Small ballast pieces level an underwater glider after assembly: 19 go into each, 380 a year, at about 110 g apiece so that trim can be set in fine steps. They stack on two M5 rods, 73 mm from the hull's axis and 8° to either side of the lowest point, inside a ring of 174 mm bore, and must clear a motor bracket, 45 mm wide, that reaches 52 mm below the axis. It should be possible to shift them sideways to cure a list, and a compass sits about 100 mm forward of the nearest stack, in dry air.

Ballast works best when it is low and dense, and the compass rules out steel. Brass is non-magnetic, weighs 8.5 g/cm³ and needs no coat in dry air.

The shape is a circular segment of 86 mm radius, 1 mm inside the ring, cut off flat 58 mm below the axis. That fills the lowest part of the room and clears the motor bracket. At 6.35 mm thick it weighs about 114 g.

One curved slot, 5.5 mm wide, takes both rods. It extends 14° past each of them, so a loosened stack swings 14° either way and is then clamped with the nuts. Separate round holes would fix the plates in place.

The part is flat with one slot, so it is laser-cut from sheet and tumbled to take off sharp edges.

The model, in build123d:

```python
"""Trim weight. A segment of 114 g that lies low in the joint ring. Its origin is on the hull's axis."""

from build123d import *

TRIM_R = 86
TRIM_CHORD_Z = -58
TRIM_T = 6.35
TRIM_ROD_R = 73
TRIM_ROD_TURN = 8
TRIM_SWING = 14
CLEARANCE = {2.5: 2.9, 3: 3.4, 4: 4.5, 5: 5.5}  # ISO 273

half = TRIM_ROD_TURN + TRIM_SWING
with BuildPart() as weight:
    with BuildSketch() as outline:
        Circle(TRIM_R)
        split(bisect_by=Plane.XZ.offset(-TRIM_CHORD_Z))
        fillet(outline.vertices(), 3)
        SlotArc(Edge.make_circle(TRIM_ROD_R, start_angle=270 - half, end_angle=270 + half), CLEARANCE[5], mode=Mode.SUBTRACT)
    extrude(amount=TRIM_T)

result = weight.part
```
